- Front panel round the door of a process chamber. The door and two buttons belong to the chamber behind.
- Datum: chamber axis at the panel's front face; x right, y up, in mm.
- Door: x -214 to 214, y -250 to 200. Its right corners are cut off from (54, -250) to (214, -100) and from (214, 84) to (93, 200), radii 14. Its face is flush with the panel's, and the front and back edges of its left side are rounded to radius 12. It pivots at x -201.5, 12.5 behind the face, and must open 100°.
- Buttons: 30 across, faces 14.5 deep, at (182.5, -190) and (182.5, -239).
- Steel posts behind, 30 wide, at x ±249: M6 threads at y -274 and 202. The right one has M4 threads at (246, -91.5) and (246, -70.5).
- Door clamp, 270 N: four M4 screws, those two and two at x 230.
- Joint lines: y -314 and 256. Cabinet width: 540.
- Flush M6 heads, 7.6 high with washer. Wet cleanroom.
- 60 a year.

The panel frames a door that it doesn't carry, so most of it is clearance. It is routed from 12 mm polypropylene, which needs no paint in the wet and is thick enough to sink the M6 heads in 7.8 mm counterbores.

- **Door opening:** it follows the door 4 mm outside, 436 x 458 mm with 18 mm corner radii. The gap also sets the swing, because the open door comes to rest against the opening's left edge at about 105°. With a 2 mm gap it would stop at 98°.
- **Buttons:** their faces lie 2.5 mm behind the panel's back, so fingers reach them through two 38 mm holes, 4 mm wider all round.
- **Clamp:** the outer two screws pass through 4.5 mm holes into the steel post. The inner two, at x 230, miss the post, whose edge is at 234, so they get M4 threads in the panel itself.
- **Outline:** 540 x 567.6 mm, which leaves 1.2 mm to each joint line.

The model, in OpenSCAD:

```openscad
// Front panel. Its origin is on the chamber's axis, in the front face.

$fn = 96;
eps = 0.01;

WIDTH = 540;
CHAMBER_PANEL = 570;
PANEL_T = 12;
SKIN_T = 6;
SEAM = 2.4;
HEAD_UP = 314;  // chamber axis, measured up from the lower joint line
TUBE = 30;
POST_X = WIDTH / 2 - SKIN_T - TUBE / 2;
CHAMBER_SCREW_UP = [40, 516];
PANEL_CBORE = [11.5, 7.8];  // diameter, depth
PANEL_CHAMFER = 0.8;
BUTTON_X = 182.5;
BUTTON_UP = [-190, -239];
BUTTON_WELL = 38;
DOOR_HALF = 214;
DOOR_TOP = 200;
DOOR_BOTTOM = -250;
DOOR_GAP = 4;
DOOR_CUT_TOP = [93, 84];
DOOR_CUT_BOTTOM = [54, -100];
DOOR_CORNER = 14;
CLAMP_X = 229;
CLAMP_UP = -81;
CLAMP_PANEL_HOLES = [for (y = [-10.5, 10.5]) [1, y]];
CLAMP_POST_HOLES = [for (y = [-10.5, 10.5]) [17, y]];  // the outer screws take the door's load into the post
CLAMP_PANEL_HOLE = 4;
CLEAR_M4 = 4.5;
CLEAR_M6 = 6.6;
SIDES = [-1, 1];

middle = CHAMBER_PANEL / 2 - HEAD_UP;
left = -DOOR_HALF - DOOR_GAP;

// Holes down from the front face, z = 0
module drill(spots, diameter, depth) {
    for (spot = spots)
        translate([spot[0], spot[1], -depth])
            cylinder(d = diameter, h = depth + eps);
}

module drill_through(spots, diameter) {
    drill(spots, diameter, PANEL_T + eps);
}

module panel_screw_holes(heights) {
    spots = [for (side = SIDES, up = heights) [side * POST_X, up]];
    drill_through(spots, CLEAR_M6);
    drill(spots, PANEL_CBORE[0], PANEL_CBORE[1]);
}

function door_right_side(gap) =
    let (slip = gap * tan(22.5))
    [
        [DOOR_CUT_BOTTOM[0] + slip, DOOR_BOTTOM - gap],
        [DOOR_HALF + gap, DOOR_CUT_BOTTOM[1] - slip],
        [DOOR_HALF + gap, DOOR_CUT_TOP[1] + slip],
        [DOOR_CUT_TOP[0] + slip, DOOR_TOP + gap]
    ];

module blank() {
    height = CHAMBER_PANEL - SEAM;
    translate([0, middle, -PANEL_T])
        hull() {
            linear_extrude(PANEL_T - PANEL_CHAMFER)
                square([WIDTH, height], center = true);
            linear_extrude(PANEL_T)
                square([WIDTH - 2 * PANEL_CHAMFER, height - 2 * PANEL_CHAMFER], center = true);
        }
}

module door_opening() {
    radius = DOOR_CORNER + DOOR_GAP;
    opening = concat(
        door_right_side(DOOR_GAP),
        [[left, DOOR_TOP + DOOR_GAP], [left, DOOR_BOTTOM - DOOR_GAP]]
    );
    translate([0, 0, -PANEL_T - eps])
        linear_extrude(PANEL_T + 2 * eps)
            offset(r = radius)
                offset(delta = -radius)
                    polygon(opening);
}

difference() {
    blank();
    door_opening();
    drill_through([for (up = BUTTON_UP) [BUTTON_X, up]], BUTTON_WELL);
    translate([CLAMP_X, CLAMP_UP, 0]) {
        drill_through(CLAMP_PANEL_HOLES, CLAMP_PANEL_HOLE);
        drill_through(CLAMP_POST_HOLES, CLEAR_M4);
    }
    panel_screw_holes([for (up = CHAMBER_SCREW_UP) up - HEAD_UP]);
}
```
